In a motor's optical encoder a glass disc 39 mm across turns 2.3 to 3.3 mm above a metal base 56 mm across, and the main board lies 11 mm above that base. This part shuts the disc in between the two and holds a lamp over its track at 17.5 mm radius, 0°: a can 4.7 across and 6 high with a 5.4 flange 1 mm thick, soldered under the board. Base and board have locating holes of 2.1 mm at 25.2 mm radius, at 130° and 240°; three screws at 24.5 mm radius, at 60°, 180° and 300°, run through brass spacers 4.5 across that take their load, and a detector board on the base reaches 26.2 mm radius within 50° of the lamp. 20,000 a year, near 100 °C.

Stray light and dust both spoil the signal, so the ring is a closed wall in black PBT with 30% glass, moulded in one piece. It is 56 across, like the base, 11 high and up to 1.5 thick, which passes the detector board by about 0.4.

The lamp sits in a sleeve 7.4 across on a short arm from the wall. Its 4.9 bore guides the can, and a recess takes the flange, so the board presses the lamp home. The sleeve ends 5.5 above the base, 2.2 clear of the disc.

Pegs 2 across and 1.5 long, on both faces, fit the 2.1 holes of base and board. They tie the lamp's place to the detector's. Three bosses hold the brass spacers; plastic under the screws would creep in the heat and let them loosen. The bosses are 6.6 across and stay 1.7 outside the disc. Walls, bosses and bores taper 0.6°, as the mould parts on the board's face.

CAD program (CadQuery, mm):

```python
"""Dust ring. Shuts the disc in between base and main board, and holds the lamp over the track."""

import math
import cadquery as cq

ENCODER_D = 56
TRACK_R = 17.5
DUST_RING_H = 11
DUST_WALL = 1.5
DUST_BOSS_D = 6.6
DUST_SCREW_R = 24.5
SPACER_D = 4.5  # brass sleeves in the dust ring take the screws' load
PEG_D, PEG_L, PEG_R, PEG_BOSS_D, PEG_PLAY = 2, 1.5, 25.2, 3.6, 0.1
LAMP_D = 4.7
LAMP_FLANGE = (5.4, 1)
LAMP_SEAT_D, LAMP_SEAT_H = 7.4, 5.5


def polar(radius, angle):
    return radius * math.cos(math.radians(angle)), radius * math.sin(math.radians(angle))


def lean(height, angle):
    return height * math.tan(math.radians(angle))


DUST_SCREWS = [polar(DUST_SCREW_R, angle) for angle in (60, 180, 300)]
PEGS = [polar(PEG_R, angle) for angle in (130, 240)]

outer, slope = ENCODER_D / 2, 0.6
top = cq.Workplane("XY", origin=(0, 0, DUST_RING_H))

ring = (
    cq.Workplane("XZ")
    .polyline([
        (outer - DUST_WALL + lean(DUST_RING_H, slope), 0),
        (outer - lean(DUST_RING_H, slope), 0),
        (outer, DUST_RING_H),
        (outer - DUST_WALL, DUST_RING_H),
    ])
    .close()
    .revolve(360, (0, 0), (0, 1))
)
ring = (
    ring
    .union(top.pushPoints(DUST_SCREWS).circle(DUST_BOSS_D / 2).extrude(-DUST_RING_H, taper=slope))
    .union(top.pushPoints(PEGS).circle(PEG_BOSS_D / 2).extrude(-DUST_RING_H, taper=slope))
    .union(
        top.center((TRACK_R + outer - 1) / 2, 0)
        .rect(outer - 1 - TRACK_R, LAMP_SEAT_D - 1)
        .extrude(-2, taper=slope)
    )
    .union(top.pushPoints([(TRACK_R, 0)]).circle(LAMP_SEAT_D / 2).extrude(-LAMP_SEAT_H, taper=slope))
)
ring = (
    ring
    .cut(
        top.pushPoints(DUST_SCREWS)
        .circle((SPACER_D + PEG_PLAY) / 2 + lean(DUST_RING_H, slope))
        .extrude(-DUST_RING_H, taper=slope)
    )
    .cut(top.pushPoints([(TRACK_R, 0)]).circle(LAMP_D / 2 + 0.1).extrude(-DUST_RING_H, taper=slope))
    .cut(top.pushPoints([(TRACK_R, 0)]).circle(LAMP_FLANGE[0] / 2 + 0.1).extrude(-LAMP_FLANGE[1]))
)
ring = (
    ring
    .union(cq.Workplane("XY").pushPoints(PEGS).circle(PEG_D / 2).extrude(-PEG_L))
    .union(top.pushPoints(PEGS).circle(PEG_D / 2).extrude(PEG_L))
)

result = ring
```
